- Gives three M6 screws something to hold in, behind the rear grille of a demolition machine. They fasten a steel band up the machine's tail.
- The screws lie on the centre line at heights of 640, 760 and 870 mm above ground.
- The grille is 3 mm sheet, bent to an inner radius of 1,100 mm about an upright axis. It has plain 6.6 mm holes there.
- The screws reach about 7 mm past the grille's inner face.
- An oil cooler stands behind. Once it is in, nobody can get a spanner or a nut in there.
- Load: the band takes knocks when the machine backs into rubble.
- Dust, warm air and spray.
- 150 a year.

With no way in from behind, the threads have to be fixed to the grille for good. A single strip does it. It holds all three at their spacing, and only one piece has to be placed and welded. Three loose weld nuts would each have to be lined up.

It is laser cut from 8 mm mild steel S235, which welds well to the grille's thin sheet, and then tapped. At 8 mm thick it uses the whole 7 mm that the screws reach in, more than one diameter of M6.

It is 24 mm wide and flat, although the grille is curved. Over that width the curve falls away by only 12² / 2,200 = 0.07 mm, so it needs no bending. The length is 260 mm, 15 mm past the outer screws.

The part in CadQuery (millimetres):

```python
"""Band strip. It gives the tail band's screws their thread behind the grille. It is drawn lying down: y is the height above ground, and z = 0 is the face on the grille"""

import cadquery as cq

BAND_SCREWS = (640, 760, 870)
PLATE_T = 8

y0, y1 = BAND_SCREWS[0] - 15, BAND_SCREWS[-1] + 15

bar = (
    cq.Workplane("XY")
    .center(0, (y0 + y1) / 2)
    .rect(24, y1 - y0)
    .extrude(PLATE_T)
)
screw_holes = (
    cq.Workplane("XY")
    .pushPoints([(0, y) for y in BAND_SCREWS])
    .circle(6 / 2)
    .extrude(PLATE_T)
)

result = bar.cut(screw_holes)
```
